A small gear in a robot's forearm drive needs a fixed axle. Take the machined boss in the aluminium housing as w = 0, with w pointing away from it.

The boss has a 20 mm hole, 12 mm deep, and below that an M8 thread, 17 mm deep, on the same axis. Stacked on the boss are a ball bearing, a spacer and a second ball bearing. Their inner rings have 20 mm bores and end at w = 28. These rings must be clamped and must not creep.

The gear pulls sideways with up to 1.6 kN at w = 14, in either direction. A cover closes the grease room at w = 34.8. Everything has to go in from the cover's side.

Plan for 150 a year.

The thread under the hole suggests a hollow axle held by one central M8 screw. Its head can then clamp the inner rings against the boss.

The pin enters the housing by 10 mm at 19.96 mm diameter, a sliding fit, and stops 2 mm short of the hole's floor. Over the bearings it is 20.01 mm, slightly tight, so the rings do not creep. A head 27 mm across and 4 mm thick starts at w = 28 and presses on the last inner ring.

The screw's head sits in a 14 mm counterbore, 9 mm deep. Nothing stands beyond w = 32, which leaves 2.8 mm to the cover.

At the boss the bending moment is 1,600 × 14 = 22.4 N m. The hollow section, 20 mm outside and 9 mm inside, has a modulus of 753 mm³, so the stress is 30 MPa. Tempered 42CrMo4 carries that easily and comes ready to turn.

CAD program (FreeCAD, mm):

```python
"""Idler pin."""

import FreeCAD as App
import Part
from FreeCAD import Vector

CLEAR = {3: 3.4, 4: 4.5, 5: 5.5, 6: 6.6, 8: 9, 10: 11, 12: 13.5, 16: 17.5, 24: 25}  # ISO 273
PLAY = 0.04
TIGHT = 0.02
IDLER_WIDTH = 28
IDLER_BEARING = (20, 42, 12)


def turned(profile):
    """Revolves corners (radius, z) about the Z axis."""
    points = [Vector(r, 0, z) for r, z in profile]
    face = Part.Face(Part.makePolygon(points + points[:1]))
    return face.revolve(Vector(0, 0, 0), Vector(0, 0, 1), 360)


edge = 0.5
bearing_r = (IDLER_BEARING[0] - PLAY) / 2
gear_r = (IDLER_BEARING[0] + TIGHT / 2) / 2
head_r = 27 / 2
top = IDLER_WIDTH + 4

outside = [
    (bearing_r - edge, -10),
    (bearing_r, -10 + edge),
    (bearing_r, -edge),
    (gear_r, edge),
    (gear_r, IDLER_WIDTH),
    (head_r - edge, IDLER_WIDTH),
    (head_r, IDLER_WIDTH + edge),
    (head_r, top - edge),
    (head_r - edge, top),
]
inside = [
    (CLEAR[8] / 2, -10),
    (CLEAR[8] / 2, IDLER_WIDTH - 5),
    (7, IDLER_WIDTH - 5),
    (7, top),
]

result = turned(outside + inside[::-1])
Part.show(result)
```
